Job: clamp the inner ring of a thin four-point bearing against a shoulder on the spindle of an indexing table.

Datum: the bearing's lower face is z = 0, on the spindle's axis, with z up.

- Spindle thread: M40 × 0.75, from z −3, with a 0.5 mm end chamfer, to z −0.2, where a relief begins.
- Bearing inner ring: 40 mm bore, 44 mm outside. The outer ring begins at 48.5 mm and stands still; the seal between them is set back 0.4 mm.
- Room: a 47 mm bore in the housing, with its floor at z −3.5. Other parts move directly below the spindle's end.
- Load: 73 Nm of tilt on the table, which tries to lift one side of the ring. The table starts and stops up to 100 times a minute.
- It is tightened from below or from the side before the spindle goes into the housing, and must come off again for service.
- Needed: 400 a year.

There are 3.5 mm of height and a 47 mm bore to work in, so the nut is a flat ring, 46 mm outside and 3 mm high. It ends level with the spindle and runs 0.5 mm clear of the housing. It covers the whole face of the inner ring and stays well inside the outer one.

Tilt loads one side of the thread most, as 4 × 73 / 0.040 = 7.3 kN spread over the whole ring would. The 2.3 mm of thread above the spindle's chamfer has some 145 mm² in shear, so the peak is near 50 MPa. Plain C45, turned from bar and blackened, is ample.

A hexagon would not fit this room. Four round-bottomed slots, 1 mm deep, take a hook or pin spanner and leave 2 mm of metal outside the thread. Both outer edges are chamfered. There is no height for a lock washer, so thread locker that can be undone secures the nut against the starts and stops.

CAD program (build123d, mm):

```python
"""Ring nut. Here z = 0 is its own lower face, 3 mm below the bearing's."""

from build123d import *

BEARING_ID = 40
NUT_D = 46
NUT_H = 3
NUT_SLOT = (4, 1)
NUT_CHAMFER = 0.3
ABOVE = (Align.CENTER, Align.CENTER, Align.MIN)


def turned(*corners, mode=Mode.ADD):
    """Revolves an outline of (diameter, z) corners about z; a third number chamfers that corner."""
    with BuildSketch(Plane.XZ) as section:
        Polygon(*[(d / 2, z) for d, z, *_ in corners], align=None)
        for d, z, *size in corners:
            if size:
                chamfer(section.vertices().sort_by_distance((d / 2, z, 0))[0], size[0])
    revolve(section.sketch, Axis.Z, mode=mode)


with BuildPart() as nut:
    turned((BEARING_ID, 0), (NUT_D, 0, NUT_CHAMFER), (NUT_D, NUT_H, NUT_CHAMFER), (BEARING_ID, NUT_H))
    with PolarLocations(NUT_D / 2 - NUT_SLOT[1] + NUT_SLOT[0] / 2, 4):
        Cylinder(NUT_SLOT[0] / 2, NUT_H, align=ABOVE, mode=Mode.SUBTRACT)

result = nut.part
```
